A heated vacuum gauge of under 0.8 kg hangs by this part alone from a KF16 port, with the usual centring ring and clamp. Measured from the sealing face, it receives a coaxial 316L tube, 12.7 mm outside and 9.5 mm bore, whose end stands at 6 mm; later in assembly a can with a 31 mm hole has to pass over it. Someone may push the gauge's front sideways with 100 N, 137 mm from the sealing face, or tug it along the axis with 100 N, and gas with chlorine and NF3 passes through at up to 310 kPa absolute and may touch no polymer inside the gauge; we need 3,000 a year.

KF16 settles the front: 30 mm outside, a 3 mm rim with a 15° back for the clamp, and a recess 17.2 mm wide and 2.5 mm deep for the centring ring. The 30 mm rim also passes the can's 31 mm hole.

What remains is the hub. It is 16 mm across and ends 10 mm from the sealing face, with a 12.8 mm socket 4 mm deep. That leaves a 1.6 mm wall, the same as the tube's, so both edges take the weld's heat alike. The hub is thinnest round this socket. At the tube's end the side push gives 100 N × 131 mm = 13.1 N·m, and 13,100 / 237 mm³ = 55 MPa, about a third of the yield of annealed 316L.

The 9.5 mm bore matches the tube's, so there is no step between them to hold deposits. I turn it from 316L, which welds to the tube without a change of alloy, and electropolish it. An all-metal joint keeps polymer out.

The part in build123d (millimetres):

```python
"""Flange."""

from math import radians, tan
from build123d import *

KF_D, KF_RIM, KF_ANGLE, KF_RECESS, KF_DEPTH = 30, 3, 15, 17.2, 2.5
KF_HUB = 16
KF_L = 10
TUBE_D, TUBE_WALL, SOCKET_D, SOCKET_L = 12.7, 1.6, 12.8, 4
TUBE_BORE = TUBE_D - 2 * TUBE_WALL
KF_CONE = KF_RIM + (KF_D - KF_HUB) / 2 * tan(radians(KF_ANGLE))
UP = (Align.CENTER, Align.CENTER, Align.MIN)


def rod(d, z0, z1, mode=Mode.ADD):
    with Locations((0, 0, z0)):
        Cylinder(d / 2, z1 - z0, align=UP, mode=mode)


def bore(d, z0, z1, at=((0, 0),)):
    with Locations(*at):
        rod(d, z0, z1, Mode.SUBTRACT)


with BuildPart() as p:
    with BuildSketch(Plane.XZ):
        Polygon((0, 0), (KF_D / 2, 0), (KF_D / 2, KF_RIM), (KF_HUB / 2, KF_CONE), (KF_HUB / 2, KF_L), (0, KF_L), align=None)
    revolve(axis=Axis.Z)
    bore(KF_RECESS, 0, KF_DEPTH)
    bore(TUBE_BORE, 0, KF_L)
    bore(SOCKET_D, KF_L - SOCKET_L, KF_L)

result = p.part
```
